- Inner side wall of a riveted cooling cabinet. It ties the frame together and keeps the air in. Two per unit, 3,000 a year.
- Datum: y from the front edge, z from the ground. Cabinet depth 1,046; wall from z 40 to 2,000.
- Flanges that it joins, 1.5 to 3.4 thick: corner posts, 50 wide at both edges; base, z 40–85; roof, z 1,959–1,994; bulkhead, y 450–485 below z 765; deck, z 765–800 behind y 454; fan frame, y 765–800 above the deck; electric box, z 1,425–1,460 and y 215–250 above that; coil, a 30 strip leaning back 12° from (80, 217); drain pan, y 54–448, z 190–259; blank-off, y 250–399, z 1,709–1,744.
- Left side only: humidifier shelf, its band and fill cup, a pressure switch, pipe hangers, and a 6.35 water pipe that passes out at y 945, z 195 and back in at z 425.
- Cable clamps on both sides.
- A foam-lined panel covers the outside.
- Load: 335 kg cabinet on a 10° ramp.

On the ramp the cabinet pushes with 335 × 9.81 × sin 10° = 570 N, or 285 N per wall. Over a section of 1,046 × 1.52 mm that is a shear stress of 0.2 MPa, so strength doesn't set the gauge. I take 1.52 mm galvanised sheet, laser-cut, with no paint, since a panel hides it.

I leave the wall quite flat and let the neighbours carry the flanges. A flat sheet has no hand, so one piece serves both sides. It carries the rivet holes of both, 5.1 mm for 4.8 mm rivets, and the left side's extra holes as well.

The water pipe's two ways are 60 and 24 mm across. On the right they stay unused, and the lined panel covers them. A few spare holes cost less than a second part number.

The model, in CadQuery:

```python
"""Wall. One piece for both sides."""

import cadquery as cq

WALL = 1.52
RIVET_HOLE = 5.1
PILOT = 3.3
HEIGHT = 2000
DEPTH = 1046
SKIRT = 40
FLOOR, DECK, ROOF = 85, 800, 1994
BULKHEAD = 450
FAN_FRAME = 800
BOX_Z = 1425
BOX_BACK = 250
TILT = 12
SLAB_H = 1524
LANCE_Y = -75
LANCE_Z = (540, 700, 1100)
PAN_W = 394
PAN_EAR = 52
SUCTION = 22.225
HOT_GAS = 15.875
LIQUID = 12.7
HANGER_PITCH = 18
CHASE_Y, CHASE_Z = (560, 605, 650, 695), (470, 1880)  # hot gas, liquid, and ways for water and drain hoses from above
HUMIDIFIER_Y = 945
SHELF_Z = 352
CYLINDER_Z = 48
WATER_HOLES = ((60, 205), (24, 420))
FILL_CUP = (40, 70, 50)
FILL_CUP_AT = (790, 610)
WEIR = 35
SIDES = (-1, 1)


def at(place, y, z):
    """Where a point of a tilted piece falls on the wall, as (y, z)."""
    return (place * cq.Location((0, y, z))).toTuple()[0][1:]


COIL = cq.Location((0, 80, 217), (1, 0, 0), -TILT)
PAN = cq.Location((0, 54, 197), (1, 0, 0), -1)
LOOM = 32
LOOMS = {-1: [(360, 1845), (660, 1845), (725, 1790), (725, 1510), (725, 1250)], 1: [(340, 1790), (480, 1790), (545, 1600), (545, 1230), (545, 860)]}

# Every fastener is given as (y, z) on the wall
RIVET_ROW = (75, 375, DEPTH - 375, DEPTH - 75)
COIL_ROW = (100, SLAB_H / 2, SLAB_H - 100)
BLANK_Y, BLANK_Z = at(COIL, 0, SLAB_H)
BLANK_Z += 1
SKIRT_RIVETS = [(y, FLOOR - 25) for y in RIVET_ROW]
POST_RIVETS = [(y, z) for y in (28, DEPTH - 28) for z in (70, 700, 1340, 1970)]
FAN_FRAME_RIVETS = [(FAN_FRAME - 20, z) for z in (880, 1395, 1910)]
ROOF_RIVETS = [(y, ROOF - 20) for y in RIVET_ROW]
BULKHEAD_RIVETS = [(BULKHEAD + 20, z) for z in (130, 410, 690)]
DECK_RIVETS = [(y, DECK - 20) for y in (540, 750, 960)]
COIL_RIVETS = [at(COIL, -18, z) for z in COIL_ROW]
PAN_RIVETS = [at(PAN, y, PAN_EAR) for y in (15, PAN_W - 15)]
BOX_RIVETS = [(90, BOX_Z + 20), (190, BOX_Z + 20), (BOX_BACK - 20, 1550), (BOX_BACK - 20, 1900)]
BLANK_RIVETS = [(y, BLANK_Z + 20) for y in (BOX_BACK + 30, BLANK_Y - 30)]
SHELF_RIVETS = [(HUMIDIFIER_Y + y, SHELF_Z + 42) for y in (-40, 30)]
# The first two clamps of each loom hold a level run, the others an upright one
CLAMP_RIVETS = [(y, z + LOOM / 2 + 10) if k < 2 else (y - LOOM / 2 - 10, z) for s in SIDES for k, (y, z) in enumerate(LOOMS[s])]
HANGER_RIVETS = [
    *[(y - d / 2 - 18, z + s * HANGER_PITCH / 2) for y, d in zip(CHASE_Y, (HOT_GAS, LIQUID)) for z in (1380, CHASE_Z[1] - 110) for s in SIDES],
    *[at(COIL, LANCE_Y + SUCTION / 2 + 18, z + s * HANGER_PITCH / 2) for z in (LANCE_Z[1] + 30, LANCE_Z[2] - 35) for s in SIDES],
]
FRAME_RIVETS = POST_RIVETS + FAN_FRAME_RIVETS + SHELF_RIVETS
WALL_RIVETS = ROOF_RIVETS + BULKHEAD_RIVETS + DECK_RIVETS + COIL_RIVETS + PAN_RIVETS + BOX_RIVETS + BLANK_RIVETS + CLAMP_RIVETS + HANGER_RIVETS
BAND_SCREW = (HUMIDIFIER_Y - 88, SHELF_Z + CYLINDER_Z + 195)
CUP_SCREWS = [(FILL_CUP_AT[0] + s * (FILL_CUP[1] / 2 + 12), FILL_CUP_AT[1] + WEIR) for s in SIDES]
CLOG_SCREWS = [(885, 1400 + z) for z in (-42, 42)]

part = (
    cq.Workplane("YZ")
    .moveTo(0, SKIRT)
    .rect(DEPTH, HEIGHT - SKIRT, centered=False)
    .extrude(WALL)
    .pushPoints(SKIRT_RIVETS + FRAME_RIVETS + WALL_RIVETS)
    .circle(RIVET_HOLE / 2)
    .cutBlind(WALL)
    .pushPoints(CLOG_SCREWS + CUP_SCREWS + [BAND_SCREW])
    .circle(PILOT / 2)
    .cutBlind(WALL)
)
for d, z in WATER_HOLES:
    part = part.pushPoints([(HUMIDIFIER_Y, z)]).circle(d / 2).cutBlind(WALL)

result = part
```
